Nose and tail of a small car are plastic shells, and this part ties each to the frame at two places, 240 a year in one design. People push the car there, with up to 300 N square to the shell on one part.

The frame offers an M6 nut in the underside of a level 40 mm tube. Its screw comes from below, with a 10 mm head on an 18 mm washer. Shims of up to 4 mm, normally 2, go under the tube to set the panel gap. Measured from the nut's mouth, and 17 mm higher, the shell's inside lies about 109 mm out at the nose and 92 mm at the tail. At both ends its outward direction rises by about 32°. Elastic adhesive 3 mm thick joins shell and part. It's wet and salty under there.

One piece can serve both ends if it absorbs the 17 mm between them. A slot 30 mm long and 10 mm wide lets the M6 screw sit 12 mm either side of its middle, 24 mm in all. The part slides outward until the adhesive is pressed home, and is then clamped.

From the slot's middle it runs 107 mm out to the corner of the fold, which the bend rounds off to 103, then folds up and back so that its 40 mm leg lies parallel to the shell. The bend takes 15 mm of the leg, so the flat bonding face is 40 mm wide and only about 25 mm high. On its 990 mm² the push of 300 N presses with 0.3 N/mm², which is little for the adhesive.

The push decides the thickness. At the nose, 300 N on the middle of the flat face has a lever of 34 mm about the screw and bends the foot with about 10 N m. Beside the slot 30 mm of width remains, and 5 mm plate gives 125 mm³ and 81 N/mm². Aluminium 3 mm thick would see about 225 under the same moment and bend for good. So it is S235, laser-cut, folded once and zinc-plated against the salt.

CAD program (CadQuery, mm):

```python
"""Slope bracket. The origin is the slot's middle on the foot's upper face, with x outward and z up; that face lies a shim's thickness, normally 2, below the nut's mouth."""

import math
import cadquery as cq

THIN = 3
PLATE = 5
BRACKETS = {"side": (107, 90, THIN), "pillar": (88, 105, THIN), "wing": (107, 122, THIN), "top": (53, 76, THIN),  # reach, slope of the pad, thickness
            "skirt": (59, 95, PLATE), "tail": (71, 88.5, PLATE), "slope": (107, 58, PLATE)}
BRACKET_W, BRACKET_LEG, BRACKET_SLOT, BRACKET_HEEL = 40, 40, (30, 10), 24


def polar(length, angle, start=(0, 0)):
    return start[0] + length * math.cos(math.radians(angle)), start[1] + length * math.sin(math.radians(angle))


kind = "slope"
reach, slope, thickness = BRACKETS[kind]
radius = thickness + 1  # inside of the bend

corner = (reach, -thickness / 2)
bend = 180 - slope
tip = polar(BRACKET_LEG, bend, corner)
miter = thickness / 2 * math.tan(math.radians(bend / 2))
inner = (reach - miter, 0)
outer = (reach + miter, -thickness)

result = (
    cq.Workplane("XZ")
    .polyline([
        (-BRACKET_HEEL, 0),
        (-BRACKET_HEEL, -thickness),
        outer,
        polar(thickness / 2, bend - 90, tip),
        polar(thickness / 2, bend + 90, tip),
        inner,
    ])
    .close()
    .extrude(BRACKET_W / 2, both=True)
)

# The inside of the bend comes first, as the outer round reaches past the sharp inner corner
result = result.edges("|Y").edges(cq.selectors.NearestToPointSelector((inner[0], 0, inner[1]))).fillet(radius)
result = result.edges("|Y").edges(">X").fillet(radius + thickness)

result = result.cut(cq.Workplane("XY").slot2D(*BRACKET_SLOT).extrude(-PLATE))
```
